Datum: hinge axis at the origin, jaws shut toward −Y, z = 0 at mid-thickness, mm.

This nail-nipper lever has the left handle and right jaw. The crossing lever has a 2.96 web on z = 0, running from its left jaw to its right handle; both ends are 8 thick. Its 30° shoulders pass (0.8, −12.3) and (−0.6, 12.6). It opens 21° clockwise, when its web corner must stop at (−2.7, 7.8). Its edge meets yours on x = 0, z = 4, y −15.8 to −31.

The hinge rivet is 2.96, with flush 90° heads of 5 at z = ±4. A 0.5 leaf spring seats inside the handle at (−16.1, 60.9), on a face 19° from Y, under an M2.5 x 3 screw.

Worst case: 250 N from the hand 70 behind the hinge, 1,108 N on the edge in a bite at its rear end, 1,358 N on the hinge. Steam at 134 °C. 50,000 a year.

The handle's neck settles the steel. It lies 52 mm from the hand, and 250 x 52 over a modulus of 15.4 mm³ is 845 MPa. Annealed stainless would bend, so this is 420 at 52 HRC throughout, drop forged because the volume pays for dies.

A 3 mm slot takes the web with 0.04 mm of play and leaves two 2.5 mm cheeks. It crosses the box at 45°, following the web, so solid steel still joins the cheeks at my jaw and at my handle. Its rear end is an arc placed where the web's corner arrives at 21°. The other lever's ends are thicker than the slot, so the cheeks are spread hot and shut again before hardening.

The cheek ends slope at 30° and stay 1 mm off the shoulders. Behind the edge the jaw is relieved, so the edges touch first. The screw hole is blind, tapped 3.2 mm deep, and the palm side stays smooth.

The model, in CadQuery:

```python
"""Outer lever."""

import cadquery as cq
from math import cos, radians, sin, tan

OPENING = 21  # degrees between the levers at rest
THICK = 8
BOX_WIDTH, BOX_TAPER = 10.2, 2  # at the pivot; degrees a side
TIP_Y, POINT_W, POINT_H = -31, 0.5, 0.3  # the point ends in a small flat
NOSE, NOSE_R = (1.5, -29), 10  # the flank is full behind the point, to bear a bite there
KNEE_Y, FLANK_R, KNEE_R = -15, 30, 6  # from here the jaw tapers, at its side and below
HEEL_Y = -15.8
THROAT = (0.8, -11.1)  # relief behind the edge
CROTCH = (-0.6, 11.4)  # where the cheeks meet the handle
SLANT, CHEEK_R = 30, 0.6  # ends of the cheeks: their angle, and the radius of their free corners
CORNER_R = 1.6  # inside corners of the outline
BREAK = 0.3  # chamfer on the long edges of the box
WEDGE = 35  # angle of the cutting edge
HOLLOW = [(-8, -36), (2.6, -36), (3.2, -14), (-1.5, -10), (-8, -10)]  # outline at the underside
HOLLOW_DRAFT, HOLLOW_R = 18, 1.5
SLOT = 3
SLOT_SLANT, SLOT_L = 45, 16  # the slot crosses the box aslant
SLOT_FRONT, SLOT_R = -10, 0.5  # its front wall, from the pivot and square to that slant
MOUTH_R, MOUTH = 12.5, [(10.8, 2.5), (10.8, 11)]  # its run-out into the handle: radius, and path of the centre
HORN_Y = 6.3
STOP_SLOPE = 10
PIVOT_D, SINK_D = 3, 5  # H7 pivot hole and its countersinks
ROOT = (-0.3, 15)
SPLAY, STRAIGHT, BOW_R, BOW, TAIL = 19, 51.5, 48, 29, 14
NECK_AT, END_AT = 3, 87  # along the inner face
STEP_AT, GRIP_AT = 25.6, 26  # the step up to the grip
END_R = 0.7
SECTION = [(-0.2, 0), (-0.11, 0.28), (0, 0.42), (0.25, 0.5), (0.8, 0.35), (1, 0)]
BLEND = [(7, 12), (5.4, 8.9), (4.7, 7.5), (4.5, 7.2)]
NECK = [BLEND[-1], (4.7, 7.7), (5, 8.2)]
GRIP = [(5.4, 8.5), (5.6, 8.9), (5.7, 9.3), (5.6, 9.7), (5.3, 10.2), (4.8, 10.5), (4.2, 10.1), (3.2, 8.1), (1.8, 2.8)]
SCREW_AT = 48.5  # along the handle
SCREW_D = 2.5
SCREW_PITCH = 0.45
TAP_DEPTH, CORE_DEPTH = 3.2, 3.9  # blind M2.5 hole in each handle


def side(y, hand=1):
    """The point on the right (1) or left (-1) side of the box at y."""
    return hand * (BOX_WIDTH / 2 + y * tan(radians(BOX_TAPER))), y


def cheek_corner(start, hand):
    """Where the slanted end of a cheek, from throat or crotch, reaches that side of the box."""
    return side(start[1] + (start[0] - side(start[1], hand)[0]) * tan(radians(SLANT)), hand)


def rounded(line, start, corners, end):
    """Draw from start to end through the corners, each given with its radius."""
    points = [cq.Vector(*p) for p in (start, *[at for at, _ in corners], end)]
    line = line.moveTo(*start)
    for before, at, after, (_, r) in zip(points, points[1:], points[2:], corners):
        if r == 0:
            line = line.lineTo(at.x, at.y)
            continue
        back, on = (before - at).normalized(), (after - at).normalized()
        half = back.getAngle(on) / 2
        first, last = at + back * (r / tan(half)), at + on * (r / tan(half))
        middle = at + (back + on).normalized() * (r / sin(half) - r)
        line = line.lineTo(first.x, first.y).threePointArc(middle, last)
    return line.lineTo(*end)


def inner_line(line):
    """Draw the inner face of the handle, on from its root."""
    chord, heading = 2 * BOW_R * sin(radians(BOW / 2)), radians(90 + SPLAY - BOW / 2)
    return (
        line.polarLine(STRAIGHT, 90 + SPLAY)
        .tangentArcPoint((chord * cos(heading), chord * sin(heading)))
        .polarLine(TAIL, 90 + SPLAY - BOW)
    )


def station(along):
    """The plane across the handle, with x from its inner face outward."""
    path = inner_line(cq.Workplane("XY").moveTo(*ROOT)).wire().val()
    share = along / path.Length()
    heading = path.tangentAt(share)
    return cq.Plane(path.positionAt(share), cq.Vector(-heading.y, heading.x, 0), heading)


def spring_seat():
    """The plane of the handle's inner face at the screw, with y toward the joint."""
    across = station(SCREW_AT)
    return cq.Plane(across.origin, cq.Vector(0, 0, 1), across.xDir * -1)


def plan():
    """The machined outline, from the shoulder round the jaw and down the inside of the handle."""
    corners = [
        (cheek_corner(THROAT, -1), CHEEK_R),
        (THROAT, CORNER_R),
        ((0, HEEL_Y), 0),
        ((0, TIP_Y), 0),
        ((POINT_W, TIP_Y), 0),
        (NOSE, NOSE_R),
        (side(KNEE_Y), FLANK_R),
        (cheek_corner(CROTCH, 1), CHEEK_R),
        (CROTCH, CORNER_R),
    ]
    line = rounded(cq.Workplane("XY"), side(ROOT[1], -1), corners, ROOT)
    return inner_line(line).lineTo(-40, 100).lineTo(-40, ROOT[1]).close()


def taper():
    """The room below the underside of the jaw, from the throat to the point."""
    return (
        rounded(
            cq.Workplane("YZ"),
            (THROAT[1], -THICK / 2),
            [((KNEE_Y, -THICK / 2), KNEE_R)],
            (TIP_Y, THICK / 2 - POINT_H),
        )
        .lineTo(TIP_Y, -THICK)
        .close()
        .extrude(BOX_WIDTH, both=True)
    )


def lofted(start, end, rows):
    wires = []
    for i, (thick, width) in enumerate(rows):
        half = [(x * thick, y * width) for x, y in SECTION]
        wires.append(
            cq.Workplane(station(start + (end - start) * i / (len(rows) - 1)))
            .spline(
                half + [(x, -y) for x, y in half[-2::-1]],
                tangents=[(0, 1), (0, 1)],
                scale=False,
                makeWire=True,
            )
            .val()
        )
    return cq.Workplane(obj=cq.Solid.makeLoft(wires))


def hollow():
    """The room under the jaw; its floor is the bevel of the cutting edge."""
    room = (
        cq.Workplane("XY", origin=(0, 0, -THICK / 2))
        .polyline(HOLLOW)
        .close()
        .extrude(THICK + 0.5, taper=HOLLOW_DRAFT)
        .edges()
        .filter(lambda e: e.BoundingBox().zlen > 1)
        .edges(">X")
        .fillet(HOLLOW_R)
    )
    bevel = cq.Plane((0, 0, THICK / 2), (0, 1, 0), (sin(radians(WEDGE)), 0, cos(radians(WEDGE))))
    return room.cut(cq.Workplane(bevel).rect(100, 100).extrude(THICK))


def stop_centre():
    """Centre of the arc that ends the slot where the horn stands when the jaws are open."""
    x, y = side(HORN_Y, -1)
    slope = radians(STOP_SLOPE)
    at = cq.Location(cq.Vector(x - MOUTH_R * sin(slope), y - MOUTH_R * cos(slope), 0))
    return (cq.Location((0, 0, 0), (0, 0, 1), -OPENING) * at).toTuple()[0]


# Blend, neck, step and grip, as forged
part = (
    lofted(0, NECK_AT, BLEND)
    .intersect(cq.Workplane("XY").box(60, 60, THICK))
    .union(lofted(NECK_AT, STEP_AT, NECK))
    .union(lofted(STEP_AT, GRIP_AT, [NECK[-1], GRIP[0]]))
    .union(lofted(GRIP_AT, END_AT, GRIP).faces(">Y").edges().fillet(END_R))
    .intersect(plan().extrude(THICK, both=True))
)

# head
head = plan().extrude(THICK / 2, both=True)
head = head.intersect(cq.Workplane(station(0)).rect(100, 100).extrude(-100))
part = part.union(head)

# taper under the jaw
part = part.cut(taper()).cut(hollow())

# chamfers
for hand in (1, -1):
    edge = cq.Plane((hand * BOX_WIDTH / 2, 0, 0), (0, 0, 1), (hand * tan(radians(BOX_TAPER)), 1, 0))
    part = part.cut(
        cq.Workplane(edge).rarray(THICK, 1, 2, 1).polygon(4, 2 * BREAK).extrude(ROOT[1], both=True)
    )

for diameter, depth in ((SCREW_D, TAP_DEPTH), (SCREW_D - SCREW_PITCH, CORE_DEPTH)):
    part = part.cut(cq.Workplane(spring_seat()).circle(diameter / 2).extrude(-depth))

slot = (
    cq.Workplane("XY")
    .box(4 * BOX_WIDTH, SLOT_L, SLOT)
    .edges("|X")
    .fillet(SLOT_R)
    .translate((0, SLOT_FRONT + SLOT_L / 2, 0))
    .rotate((0, 0, 0), (0, 0, 1), SLOT_SLANT)
)
(mouth_x, mouth_start), (_, mouth_end) = MOUTH
mouth = (
    cq.Workplane("XY", origin=(mouth_x, (mouth_start + mouth_end) / 2, 0))
    .slot2D(mouth_end - mouth_start + 2 * MOUTH_R, 2 * MOUTH_R, 90)
    .extrude(SLOT / 2, both=True)
)
stop = cq.Workplane("XY", origin=stop_centre()).circle(MOUTH_R).extrude(SLOT / 2, both=True)
part = part.cut(slot).cut(mouth).cut(stop)

result = (
    part.copyWorkplane(cq.Workplane("XY", origin=(0, 0, THICK / 2)))
    .cskHole(PIVOT_D, SINK_D, 90)
    .copyWorkplane(cq.Workplane("YX", origin=(0, 0, -THICK / 2)))
    .cskHole(PIVOT_D, SINK_D, 90)
)
```
